Design the ring that seats the clear column of a table lamp on the metal neck below it. Heights are from the neck's flat top, which is 28 mm across. The column's end, 30 mm in diameter, must rest 23 mm up, on a soft cushion of 30 mm diameter and 1 mm thickness, and must be held central. A 10 mm tube runs through on the axis, and a clamp presses the whole stack together with 700 N. The ring is at eye level on a bedside table, should look like turned aged brass, and is needed 10,000 times a year.

The ring is short, round and on show, so I turn it from C360 brass bar, then polish it, darken it with a brass-ageing solution and lacquer it. Solid brass needs no plating, and the lathe cuts the cove and the seat in one chucking.

It is 24 mm high. The recess in its top is 30.6 mm across and 2 mm deep: the cushion fills the first millimetre and the column sinks into the second. That centres the column with 0.3 mm of play all round and hides the cushion's edge; its face still shows through the clear column, so the cushion should be clear too. A 3 mm wall surrounds the recess, which makes the rim 36.6 mm across.

Below, the ring narrows to a 24 mm waist for looks. With the 10.5 mm tube hole, 366 mm2 remains there, so 700 N gives only 1.9 MPa. The foot is 27 mm across, to sit just inside the edge of the neck's flat.

The part in CadQuery (millimetres):

```python
"""Lower collar."""

import cadquery as cq

TUBE_HOLE = 10.5  # clearance for the 10 mm tube
SEAT_D = 30.6
SEAT_H = 2
COLLAR_H = 24
COLLAR = [(0, 0), (13.5, 0, 1), (13.5, 4.5, 1), (12, 6.2, 1), (12, 13.5, 6), (18.3, 20, 1.5), (18.3, COLLAR_H, 2),
          (0, COLLAR_H)]


def turned(corners):
    """The corners turned about Z, each rounded to its radius."""
    part = cq.Workplane("XZ").polyline([c[:2] for c in corners]).close().revolve(360, (0, 0, 0), (0, 1, 0))
    for _, z, radius in (c for c in corners if len(c) > 2):
        # a full circle's centre lies on the axis, at the height of its corner
        part = part.edges("%CIRCLE").edges(cq.selectors.NearestToPointSelector((0, 0, z))).fillet(radius)
    return part


collar = (
    turned(COLLAR)
    .faces(">Z")
    .workplane(origin=(0, 0, COLLAR_H))
    .cboreHole(TUBE_HOLE, SEAT_D, SEAT_H)
)

result = collar
```
